- Sets how far a wafer carrier slides into its rotor. A pair meets the flat H-bar at the carrier's end.
- Datum: the front face of the back plate, which is 19 mm thick here.
- The contact places are 128 mm apart, 64 mm from the rotor's axis. The plate has a 6.5 mm through hole behind each.
- The carrier's end should stay 10 to 15 mm clear of the plate, so that water can leave.
- Load: two full carriers on a 10° slope, about 8 N, plus the push of a gloved hand.
- Wet with deionised water and acid traces, up to 80 °C; no open crevices.
- 200 a year.

With 8 N and a hand's push, almost any peg is strong enough. What counts is that both stand square and equally high, so the carrier doesn't skew.

I turn each from 316L bar with a 10 mm head, 12 mm high, which keeps the carrier within the clearance asked. The shoulder under the head rests on the plate's face and sets that height. A 6.4 mm spigot fills the hole through the full 19 mm, so it holds the stop upright and comes flush with the rear face, where it can be welded as well as at the front. That closes the gap round the spigot at both ends.

The head has a 1 mm chamfer, so the carrier meets no sharp edge, and the spigot has 0.5 mm to start it in the hole.

CAD program (build123d, mm):

```python
"""Cassette stop."""

from build123d import *

PLATE_T = 12
CROWN = 3.5
EDGE = 0.5
CROWN_T = PLATE_T + 2 * CROWN
STOP_D, STOP_H, STOP_EDGE = 10, 12, 1
STOP_SPIGOT = 6.4
UP = (Align.CENTER, Align.CENTER, Align.MIN)
DOWN = (Align.CENTER, Align.CENTER, Align.MAX)

with BuildPart() as stop:
    Cylinder(STOP_D / 2, STOP_H, align=DOWN)
    chamfer(stop.edges().sort_by(Axis.Z)[0], STOP_EDGE)
    Cylinder(STOP_SPIGOT / 2, CROWN_T, align=UP)
    chamfer(stop.edges().sort_by(Axis.Z)[-1], EDGE)

result = stop.part
```
